- Closes the rear of a robot joint's motor, holds the shaft's rear bearing and carries the brake.
- Datum: the end face of the motor housing, which is aluminium, 94.08 mm in bore and 109.85 mm outside. It has four M4 threads on a 102 mm circle, at 45° to the motor's plug.
- Bearing: 40 × 52 × 7 mm. Its front face lies 4 mm inside the datum. It must slide along its seat, pushed forward with about 60 N by a wave washer that takes up 1.5 mm behind it.
- The shaft must run within 0.02 mm of the housing's axis.
- Brake: three M3 screws from behind, on an 82 mm circle, at 60°, 180° and 300° from the plug; 5 N m.
- The plug, 9 mm square, passes from 42 to 51 mm radius.
- Everything must pass a 110 mm bore. Up to 50 K warmer in use. 1200 a year.

This is a round part whose fits must share one axis, so it is turned, from C45. Steel keeps the bearing's sliding fit when warm: an aluminium seat would open by 52 × 11 × 10⁻⁶ × 50 = 0.03 mm more than the ring. The price is at the spigot, which loosens in the aluminium housing by about 0.05 mm at the same heat, so the screws must then hold the shield in place.

The spigot is 94.09 mm and 4 mm long, a transition fit that the screws draw home. The seat is 52.01 mm. Its depth sets the thickness: 7 for the bearing, 1.5 for the washer and 1.5 for the lip behind it make 10 mm. The lip's 47 mm bore leaves 2.5 mm for the washer to bear on.

The flange is 109.6 mm across, so it passes the bore. An open slot 14 mm wide lets the plug through. The brake's M3 threads run through the full 10 mm.

The model, in build123d:

```python
"""End shield 32. z runs rearward along the motor's axis; the motor housing's end face, the brief's datum, lies at z = 102, and the motor's plug toward +x."""

import math
from types import SimpleNamespace
from build123d import *

HUB_HEIGHT = 8
SEAL_PLATE = 5
END_TURN = 4
SHIELD = 10
SHIELD_SPIGOT = 4
ENCODER = 10
BEARING_WIDTH = 7
SEAL_WIDTH = 4
WAVE_WASHER = 1.5
CAM_HUB = 5
LEAD_SLOT = 14
PLAY, GRIP, GLUE, LEAD_IN = 0.025, 0.005, 0.04, 0.5  # on the radius: pilots, press fits, bonded seats
CLOSE, GEAR_LIP = 0.005, 3  # the first is the rear bearing's play in its seat, on the radius
GROOVE_WIDTH = 1.3
GROOVE_LAND = 1.2
CLAMP = 2.5
GEAR_EFFICIENCY = 0.72
PITCH = {2: 0.4, 2.5: 0.45, 3: 0.5, 4: 0.7, 5: 0.8, 6: 1, 8: 1.25, 12: 1.75}
CLEARANCE = {2: 2.4, 2.5: 2.9, 3: 3.4, 4: 4.5, 5: 5.5, 6: 6.6, 8: 9}
LENGTHS = (5, 6, 8, 10, 12, 16, 20, 25, 30, 35, 40, 45, 50, 60, 70, 80)


def screw_length(d, grip, engaged=1.5):
    return next(length for length in LENGTHS if length >= grip + engaged * d)


def tongue(width, height, offset, thick=CLAMP):
    """The upright of a harness clamp, whose face stands `offset` beside the axis; each bears 50 N at its tie."""
    return SimpleNamespace(width=width, height=height, offset=offset, thick=thick)


class DriveSize:
    """Radii (_r), widths (_w) and threads (_m) of a drive with a hat-type gear, and the stations (z_) that follow from them."""

    cup, front, wall_w, coils = False, None, 5, 12

    def __init__(s, like=None, **sizes):
        s.like, s.sizes = like or s, sizes
        vars(s).update(s.like.sizes | sizes)
        s.rated = min(s.gear_nm, round(s.motor_nm * s.ratio * GEAR_EFFICIENCY))  # gear_nm: the mean torque that the gear's maker allows; tilt_nm: the output bearing's moment in running
        s.play = 3 * PLAY if s.housing_r > 50 else PLAY
        s.z_plate = HUB_HEIGHT + s.sensor_w
        s.z_spline = s.z_plate + SEAL_PLATE
        s.gear_stations()
        s.z_shaft, s.z_cam = s.z_seal - 0.5, s.z_seal + SEAL_WIDTH + 0.5
        s.z_cam_bore = s.z_cam + GROOVE_WIDTH
        s.z_key = (s.z_cam_bore + s.z_hub) / 2
        s.z_mount, s.z_wall = s.z_housing + s.flange_w, s.z_housing + s.wall_w
        s.z_collar = s.z_wall - GROOVE_LAND - GROOVE_WIDTH
        s.z_bearing = s.z_collar - BEARING_WIDTH
        s.z_nose = min(s.z_bearing - 2 - SEAL_WIDTH, s.z_lip - 1)
        s.z_stack = s.z_wall + 1 + END_TURN
        s.z_shield = s.z_stack + s.stack_w + END_TURN + 1
        s.z_brake = s.z_shield + SHIELD
        s.z_encoder = s.z_brake + s.brake_w
        s.z_rear = s.z_encoder + ENCODER
        s.flange_r, s.flat_r, s.board_r = s.unit_r + 1.5, s.stator_r - 6.5, (s.hub_r + 1 + s.like.sensor_r) / 2
        s.rim_r, s.window_r, s.socket_r = s.slot_r + s.slot_w / 2 + 0.5, s.hub_r + 2.5 + s.window / 2, s.like.sensor_r - 5
        s.z_spline_head = HUB_HEIGHT + s.bolt_m + 0.3
        s.spline_screw = screw_length(s.bolt_m, (s.z_plate if s.cup else s.z_race) - s.z_spline_head, 1.2)
        s.mount_screw = screw_length(s.bolt_m, s.z_mount - s.z_mount_head, 1.8)
        s.mount_thread = s.z_mount_head + s.mount_screw - s.z_mount + 1.5
        s.seat_w = round(s.mount_thread + 5)
        if not s.cup:
            s.keeper_screw = max(length for length in LENGTHS if length <= s.z_mount - s.z_race - 3)
            s.z_keeper_head = s.z_mount - 0.5 - s.keeper_screw
        s.clamp_w = s.front.thick if s.front else CLAMP
        s.link_screw = screw_length(s.link_m, s.web_w + s.clamp_w, 1.2)
        s.shield_screw = screw_length(s.shield_m, SHIELD - SHIELD_SPIGOT)
        s.brake_screw = screw_length(s.brake_m, s.brake_w + ENCODER + CLAMP)

    def gear_stations(s):
        s.z_race = s.z_mount_head = s.z_spline + s.spline_w
        s.z_brim = s.z_race + s.race_w
        s.z_housing, s.z_lip = s.z_brim + s.brim_w, s.z_brim - GEAR_LIP
        s.z_seal, s.z_hub = s.z_spline - SEAL_WIDTH, s.z_race + CAM_HUB


SIZE_32 = DriveSize(
    size=32, ratio=160, tilt_nm=580, gear_nm=281, peak=484, watts=880, motor_nm=2.4, brake_nm=5, bearing=6808, bolts=12, bolt_m=5, link_m=8, shield_m=4, brake_m=3, dowel=(6, 16), key=(3, 10),
    unit_r=71, bolt_r=66, race_r=58, spline_r=55, spline_bolt_r=50, gear_r=41, sensor_r=58, hub_r=32, link_bolt_r=24, slot_r=38, housing_r=55, stator_r=47, gap_r=34, coils=18, brake_r=44,
    journal_r=20, bearing_r=26, cam_r=19, seal_r=(24, 25), bore_r=15, tube_r=14, o_ring_r=(44.25, 59.75), cord=1.5, window=30,
    sensor_w=11, slot_w=10, spoke_w=6, root_r=2, spline_w=14, race_w=24, brim_w=3, flange_w=7, stack_w=18, brake_w=17, web_w=15, tube_w=0.8, strip_w=0.6, rear=tongue(10, 14.5, 6.5))
UNDER = (Align.CENTER, Align.CENTER, Align.MAX)


def polar(radius, degrees):
    return radius * math.cos(math.radians(degrees)), radius * math.sin(math.radians(degrees))


def circle_of(radius, count, start=0.0):
    return [polar(radius, start + 360 * k / count) for k in range(count)]


def outline(points, plane=Plane.XZ):
    return Face(Wire.make_polygon([plane.from_local_coords(p) for p in points]))


def spots(points, z=0.0, way=1, frame=Location()):
    """Places at height z that look along +z, or along -z."""
    return [frame * Pos(x, y, z) * Rot(0 if way > 0 else 180, 0, 0) for x, y in points]


def holes(kind, at, d, depth, through=False, pitch=None):
    """Like holes: "drill", "tap", "ream", "sink" (flat bottom), "face" (a pad milled off), "bore" (a milled seat with a lead-in) or "notch" (open toward its +x)."""
    return SimpleNamespace(kind=kind, at=at, d=d, depth=depth, through=through or kind == "drill", pitch=pitch or PITCH.get(d))


def drilled(hole):
    """Diameter and depth of the drill that goes before a tap or a reamer."""
    if hole.kind == "tap":
        return round(hole.d - hole.pitch, 2), hole.depth + (0 if hole.through else 3 * hole.pitch)
    return hole.d - 0.2, hole.depth + (0 if hole.through else 1)


def hole_shape(hole):
    with BuildPart(mode=Mode.PRIVATE) as shape:
        Cylinder(hole.d / 2, hole.depth, align=UNDER)
        if hole.kind in ("tap", "ream") and not hole.through:
            Cylinder(drilled(hole)[0] / 2, drilled(hole)[1], align=UNDER)
        if hole.kind == "bore":
            Cone(hole.d / 2, hole.d / 2 + LEAD_IN, LEAD_IN, align=UNDER)
        if hole.kind == "notch":
            Box(2 * hole.d, hole.d, hole.depth, align=(Align.MIN, Align.CENTER, Align.MAX))
    return shape.part


def cut_holes(groups):
    add([at * shape for hole, shape in zip(groups, map(hole_shape, groups)) for at in hole.at], mode=Mode.SUBTRACT)


def chamfered(profile):
    """A closed profile of (radius, z) or (radius, z, chamfer), as plain points."""
    points = []
    for before, corner, after in zip(profile[-1:] + profile, profile, profile[1:] + profile[:1]):
        if len(corner) == 2:
            points.append(corner)
            continue
        for other in (before, after):
            share = corner[2] / math.dist(corner[:2], other[:2])
            points.append(tuple(a + (b - a) * share for a, b in zip(corner[:2], other)))
    return points


def turn(profile, mode=Mode.ADD):
    revolve(outline(chamfered(profile)), Axis.Z, mode=mode)


def shield_bolts(s):
    return circle_of((s.stator_r + s.housing_r) / 2, 4, 45)


def brake_bolts(s):
    return circle_of(s.brake_r - 3, 3, 60)


def end_shield_profile(s):
    """Its spigot is a transition fit, H7/k6, which the screws draw home. The rear bearing slides in its seat under the wave washer."""
    step, floor, seat = s.z_shield + SHIELD_SPIGOT, s.z_shield + BEARING_WIDTH + WAVE_WASHER, s.bearing_r + CLOSE
    spigot = s.stator_r + GLUE + GRIP
    outside = [(spigot, s.z_shield, LEAD_IN), (spigot, step), (s.housing_r - 0.2, step, 0.3), (s.housing_r - 0.2, s.z_brake, 0.3)]
    return outside + [(s.bearing_r - 2.5, s.z_brake), (s.bearing_r - 2.5, floor), (seat, floor), (seat, s.z_shield, LEAD_IN)]


def end_shield_holes(s):
    return [
        holes("drill", spots(shield_bolts(s), s.z_brake), CLEARANCE[s.shield_m], SHIELD - SHIELD_SPIGOT),
        holes("tap", spots(brake_bolts(s), s.z_shield, -1), s.brake_m, SHIELD, through=True),
    ]


def lead_slot(s):
    """The notch through which the motor's socket stands."""
    with BuildSketch() as slot:
        with Locations((s.flat_r + 1, 0)):
            RectangleRounded(s.housing_r - s.flat_r + 6, LEAD_SLOT, 3, align=(Align.MIN, Align.CENTER))
    return slot.sketch


s = SIZE_32

with BuildPart() as piece:
    turn(end_shield_profile(s))
    extrude(lead_slot(s), s.z_brake, mode=Mode.SUBTRACT)
    cut_holes(end_shield_holes(s))

result = piece.part
```
